Design the small gear on a drone's motor. The motor's shaft is 1 mm thick with a straight knurl of 1.07 mm, and stands 4.5 mm out of the motor's face, which is the datum. The gear drives an acetal wheel of 62 teeth, module 0.4, 20° pressure angle and profile shift -0.45, whose axis is 14.2 mm away and whose teeth lie between 1.4 and 4.0 mm above the face. It runs at 28,000 rpm in hover, with 1.3 mN·m at most, in greased but open air. An arbor press with a flat ram fits it. Each drone has four, so 400,000 a year are needed.

Centres and module fix the tooth count: 2 × 14.2 / 0.4 - 62 = 9. So few teeth would be undercut at the root, so I shift the profile out by 0.45, which also balances the wheel's -0.45 and keeps the centres. The tip is 4.6 mm across and clears the wheel's root by 0.2 mm.

The tooth force is only 1.3 / 1.8 = 0.7 N, so plastic will do. I choose acetal, which runs quietly and is moulded in a cavity cut by wire, at a fraction of a brass gear's price.

The gear is 3.4 mm wide. Pressed flush with the shaft's tip, where the flat ram stops by itself, it spans 1.1 to 4.5 mm and covers the wheel's teeth on both sides. The bore is 0.99 mm, so the knurl bites and carries the torque, and it has a lead-in at its lower end. Almost 1 mm of material remains under the teeth to take the press fit.

The model, in CadQuery:

```python
"""Pinion. z = 0 is its lower end, which sits 1.1 mm above the motor's face."""

import math
import cadquery as cq

MODULE = 0.4
PINION_TEETH = 9
SHIFT = 0.45
BACKLASH = 0.12
PRESSURE_ANGLE = 20
MOTOR_SHAFT = 1
PINION_WIDTH, PINION_TIP = 3.4, 4.6


def tan(angle):
    return math.tan(math.radians(angle))


def sin(angle):
    return math.sin(math.radians(angle))


def cos(angle):
    return math.cos(math.radians(angle))


def post(x, y, root, tip, d, draft):
    """A boss or core pin, d across at its tip, that widens toward its root."""
    return cq.Workplane(obj=cq.Solid.makeCone(
        d / 2 + abs(tip - root) * tan(draft), d / 2, abs(tip - root),
        cq.Vector(x, y, root), cq.Vector(0, 0, tip - root),
    ))


def gear_outline(teeth, shift, tip):
    """Involute teeth, the first on the x axis."""
    pitch = MODULE * teeth / 2
    base, root = pitch * cos(PRESSURE_ANGLE), pitch + MODULE * (shift - 1.35)
    involute = lambda r: math.degrees(math.tan(a := math.acos(min(base / r, 1))) - a)
    half = math.degrees((MODULE * (math.pi / 2 + 2 * shift * tan(PRESSURE_ANGLE)) - BACKLASH / 2) / (2 * pitch)) + involute(pitch)
    radii = [root + (tip - root) * k / 5 for k in range(6)]
    flank = lambda k, side: [(r * cos(a := 360 * k / teeth + side * (half - involute(r))), r * sin(a)) for r in radii]
    outline = cq.Workplane("XY")
    for k in range(teeth):
        rise, fall = flank(k, -1), flank(k, 1)[::-1]
        outline = outline.spline(rise).lineTo(*fall[0]).spline(fall).lineTo(*flank(k + 1, -1)[0])
    return outline.close()


pinion = (
    gear_outline(PINION_TEETH, SHIFT, PINION_TIP / 2)
    .extrude(PINION_WIDTH)
    .cut(cq.Workplane("XY").circle((MOTOR_SHAFT - 0.01) / 2).extrude(PINION_WIDTH))
    .cut(post(0, 0, -0.1, 0.4, MOTOR_SHAFT - 0.1, 25))
)

result = pinion
```
